This piece carries one motor of a quadcopter and is the piece that breaks in a crash. Origin on the motor axis, x pointing away from the body.

- Motor foot: 29 mm across, four M3 threads on a 19 mm circle at 45 degrees to x. A screw head 4.7 mm across dips 1.2 mm below the foot at the centre. The motor's bell is 33.5 mm across.
- Root: gripped between two flat plates from about x -97 inward, by M3 screws at (-103.7, 5.5) and (-121, 7.9).
- Another M3 screw, which stays in place, crosses at (-122.8, -1.5).
- Battery straps need 5 mm height beyond the line from (-112, -12.8) to (-139.6, 9.5).

With its two screws out, the piece must slide away outward. Two of the four corners are mirrored. Thrust is 20 N upward. A radio aerial is tied underneath. 1,600 a year, used outdoors in the dry.

Phenolic laminate lets the aerial work, insulates, and is cheap enough for a piece that gets broken. It is routed from 5 mm sheet, which also gives the straps their height. Both faces are flat and have the same 0.4 mm chamfer, so one shape turned over serves the mirrored corners.

The shank is about 17 mm wide. Near the root, 89 mm from the motor, thrust gives 20 x 89 / (17.5 x 5² / 6) = 24 MPa, about a quarter of the laminate's strength. The tip does bend about 5 mm at full thrust; carbon would bend less but screen the aerial.

The root widens round its two 3.2 mm holes, and large radii lead into it. The heel follows the strap line. Its notch opens along the way out, so the arm passes the fixed screw.

At the tip two lobes reach about 10 mm beyond the bell and take a knock before it does. An 8 mm hole clears the screw head under the motor.

The part in build123d (millimetres):

```python
"""Arm."""

import math
from build123d import *

M3_CLEAR = 3.2
ARM_T = 5
EDGE = 0.4
MOTOR_X, MOTOR_Y = 118, 102  # a 178 mm propeller passes the nose cage by 4.5
ARM_ANGLE = 39
CORNERS = [(1, -1), (1, 1), (-1, 1), (-1, -1)]
ARM_SCREW = (34, 41)  # into a press nut
DECK_POST = (19, 32)  # the arm's second screw goes into this post
MOTOR_PCD, MOTOR_RELIEF = 19, 8  # motor foot: four M3 on a 19 mm circle
STRAP_LANE = 43  # open between the plates from side to side, for the two 20 mm straps that come with the pack
ARM_TIP = [(-32, 8, 25), (-20, 10.5, 12), (-10, 17.5, 4), (0, 12.3, 7), (13, 19, 12), (26, 14, 4)]
ARM_NOTCH = (12.5, 0, 9)
ARM_WAIST, ARM_ROOT = (-93, -8, 50), [(-133, 13.5, 5), (-106, 13.5, 15), (-89, 9.5, 40)]
ARM_HEEL = [(39, STRAP_LANE / 2, 2), (27, STRAP_LANE / 2, 1), (25, 28, 2), (17.5, STRAP_LANE / 2, 2), (3.5, STRAP_LANE / 2, 2)]


def four(x, y, centre=(0, 0)):
    return [(centre[0] + sx * x, centre[1] + sy * y) for sx, sy in CORNERS]


MOTOR_HOLES = four(MOTOR_PCD / 2 * math.cos(math.radians(45)), MOTOR_PCD / 2 * math.sin(math.radians(45)))


def rounded(corners):
    """A face through corners (x, y, radius)."""
    with BuildSketch() as outline:
        with BuildLine():
            FilletPolyline(*[c[:2] for c in corners], radius=[c[2] for c in corners], close=True)
        make_face()
    face = outline.sketch.face()
    return face if face.normal_at().Z > 0 else -face


def on_arm(x, y):
    """A place of the rear left quarter, in the arm's own coordinates."""
    p = Vector(x - MOTOR_X, y - MOTOR_Y).rotate(Axis.Z, -ARM_ANGLE)
    return p.X, p.Y


def arm_outline():
    tip, heel = ARM_TIP + [ARM_NOTCH] + [(x, -y, r) for x, y, r in reversed(ARM_TIP)], [(*on_arm(x, y), r) for x, y, r in ARM_HEEL]
    return rounded(tip + [ARM_WAIST] + heel + ARM_ROOT)


with BuildPart() as arm:
    extrude(arm_outline(), amount=ARM_T)
    chamfer(arm.edges().filter_by(Plane.XY), EDGE)
    with Locations(*MOTOR_HOLES, on_arm(*ARM_SCREW), on_arm(*DECK_POST)):
        Hole(M3_CLEAR / 2)
    Hole(MOTOR_RELIEF / 2)

result = arm.part
```
